Please design the block that lets the robot's monitor stand turn on its arm. Datum: the pivot axis on the arm's top face; y negative toward the operator, z up.

The arm is steel, 25 mm wide (y ±12.5), and its slanted end passes 11.2 mm from the axis. A pivot with a 9.94 mm shank and an 18 mm head comes from above, and a stop nut under the arm sets the friction. The stand's steel plate lies against the block at y −15.5 and is fixed by M4 screws at x ±9, z 7 and 25. Stay below z 45.

With an operator leaning on the keyboard, the stand weighs on the block with 220 N and tips it toward the stand's side with 52 N·m about the axis, wherever it is turned. It is turned by hand a few times a day. We build 300 robots a year, with one block in each.

The tipping moment governs. At the front face it is 52 − 220 × 0.0155 = 48.6 N·m. Each upper M4 screw then pulls 48 600 × 25 / (2 × (25² + 7²)) = 900 N, or 103 MPa. The threads are 9 mm deep and the screws reach 6 mm into them, which suits aluminium. At x ±9 the holes clear the pivot bore by over 3 mm.

The block tips about the arm's nearest edge, 11.2 mm from the axis, so the pivot pulls with up to 4.4 kN. Under its head that presses the aluminium with some 28 MPa, which 6061-T6 bears easily.

So it is a plain milled block, 60 × 31 × 32 mm. The 31 mm depth puts the front face at y −15.5. The 10 mm bore runs the full height and guides the shank over 32 mm. It has a lead-in at the top.

CAD program (FreeCAD, mm):

```python
"""Swivel block."""

import FreeCAD as App
import Part
from FreeCAD import Vector


def grid(us, vs):
    return [(u, v) for u in us for v in vs]


def pair(half, middle=0):
    return (middle - half, middle + half)


PITCH = {3: 0.5, 4: 0.7, 5: 0.8, 6: 1, 8: 1.25, 12: 1.75}
TAP_DRILL = {3: 2.5, 4: 3.3, 5: 4.2, 6: 5, 8: 6.8, 12: 10.2}
LEAD_IN = 0.5
SWIVEL = (60, 31, 32)
PIVOT_D = 10
STAND_SCREWS = grid(pair(9), (7, 25))
FACING = {"+X": Vector(1, 0, 0), "-X": Vector(-1, 0, 0), "+Y": Vector(0, 1, 0), "-Y": Vector(0, -1, 0), "+Z": Vector(0, 0, 1), "-Z": Vector(0, 0, -1)}


def spots(side, at, points=((0, 0),)):
    k = "XYZ".index(side[1])
    return [Vector(*p[:k], at, *p[k:]) for p in points]


def span(size):
    """A (from, to) pair, or a width about zero."""
    return sorted(size) if isinstance(size, tuple) else pair(size / 2)


def block(x, y, z):
    spans = [span(s) for s in (x, y, z)]
    return Part.makeBox(*(b - a for a, b in spans), Vector(*(s[0] for s in spans)))


def drilled(shape, side, at, d, depth, points=((0, 0),)):
    for p in spots(side, at, points):
        shape = shape.cut(Part.makeCylinder(d / 2, depth, p, -FACING[side]))
    return shape


def coned(shape, side, at, d, mouth, points):
    for p in spots(side, at, points):
        shape = shape.cut(Part.makeCone(mouth / 2, d / 2, (mouth - d) / 2, p, -FACING[side]))
    return shape


def seat(shape, side, at, d, depth, points=((0, 0),)):
    """A reamed or bored hole with its lead-in."""
    shape = drilled(shape, side, at, d, depth, points)
    return coned(shape, side, at, d, d + 2 * LEAD_IN, points)


def tapped(shape, side, at, m, depth, points):
    """A blind thread; its core hole goes three pitches deeper. Through threads are drilled() at the major diameter."""
    shape = drilled(shape, side, at, m, depth, points)
    return drilled(shape, side, at, TAP_DRILL[m], depth + 3 * PITCH[m], points)


part = block(*SWIVEL[:2], (0, SWIVEL[2]))
part = seat(part, "+Z", SWIVEL[2], PIVOT_D, SWIVEL[2])
part = tapped(part, "-Y", -SWIVEL[1] / 2, 4, 9, STAND_SCREWS)

result = part.removeSplitter()
Part.show(result)
```
